- Keeps the coil wires of a 230 V motor off the steel of one stator slot.
- The slot lies between two parallel-sided teeth, 10 mm wide and 30 degrees apart. Along each tooth it runs from 41.6 to 54.6 mm from the axis, with corners of 0.6 mm radius.
- The tooth's shoe ends about 9.3 mm from the tooth's middle; the slot is open 3.5 mm there.
- The stack is 55 mm long, give or take one 0.5 mm sheet.
- Wire of 1.36 mm is wound in under tension. At each end it crosses 4 mm beyond the steel.
- Creepage from wire to steel at the ends: at least 2 mm.
- Class F, varnished afterwards.
- 240,000 a year.

The liner must be thin, because every tenth of a millimetre comes out of the copper's room. I use a 0.25 mm laminate of polyester film and fleece; the fleece takes up varnish. It is cut on a steel-rule die and folded hot, so it keeps the slot's shape while the needle works.

The section follows the slot with 0.02 mm of play. It covers both teeth and the floor, then turns in under the shoes as far as 9.3 mm from each tooth's middle, so no wire can touch a shoe's back. The slot's mouth stays open for winding.

Length is 60 mm: 2.5 mm stands out at each end. A stack one sheet too long takes 0.25 mm from each side and still leaves 2.25 mm of creepage. The cuffs end below the wire, which crosses at 4 mm.

The model, in OpenSCAD:

```openscad
// Slot liner.

$fn = 96;

SLOTS = 12;
SHEET = 0.5;
LAMINATIONS = 110;
STACK = LAMINATIONS * SHEET;  // stator and rotor are stacked to this height within one sheet
TOOTH_WIDTH = 10;
SHOE_BACK = 41.6;  // from the axis, along the tooth
SLOT_FLOOR = 54.6;
SLOT_R = 0.6;
LINER_T = 0.25;
LINER_CUFF = 2.5;  // stands out at each end of the stack, for the creepage from wire to iron
LINER_PLAY = 0.02;
LINER_LIP = 9.3;  // from the tooth's middle to the tip of its shoe

function polar(radius, degrees) = radius * [cos(degrees), sin(degrees)];

function turned(p, degrees) = polar(norm(p), atan2(p.y, p.x) + degrees);

function reversed(list) = [for (i = [len(list) - 1 : -1 : 0]) list[i]];

// Corners of a slot's wall, from lip to lip, for the slot about +x, drawn in by inset.
function slot_wall(inset, lip) =
    let (
        on_tooth = [
            [SHOE_BACK + inset, lip],
            [SHOE_BACK + inset, TOOTH_WIDTH / 2 + inset],
            [SLOT_FLOOR - inset, TOOTH_WIDTH / 2 + inset]
        ],
        side = [for (p = on_tooth) turned(p, -180 / SLOTS)]
    )
    concat(
        side,
        [[(SLOT_FLOOR - inset) / cos(180 / SLOTS), 0]],
        [for (p = reversed(side)) [p.x, -p.y]]
    );

// Arc that rounds the corner b of a path a-b-c that turns left.
function corner_arc(a, b, c, r) =
    let (
        heading = atan2(b.y - a.y, b.x - a.x),
        turn = (atan2(c.y - b.y, c.x - b.x) - heading + 360) % 360,
        centre = b + polar(r / cos(turn / 2), heading + turn / 2 + 90),
        steps = max(2, round($fn * turn / 360))
    )
    [for (i = [0 : steps]) centre + polar(r, heading - 90 + turn * i / steps)];

// Open path with all corners between its ends rounded.
function rounded_path(points, r) =
    let (last = len(points) - 1)
    concat(
        [points[0]],
        [for (i = [1 : last - 1]) each corner_arc(points[i - 1], points[i], points[i + 1], r)],
        [points[last]]
    );

outer = slot_wall(LINER_PLAY, LINER_LIP);
inner = slot_wall(LINER_PLAY + LINER_T, LINER_LIP);

module liner() {
    linear_extrude(height = STACK + 2 * LINER_CUFF)
        polygon(concat(
            rounded_path(outer, SLOT_R),
            reversed(rounded_path(inner, SLOT_R - LINER_T))
        ));
}

liner();
```
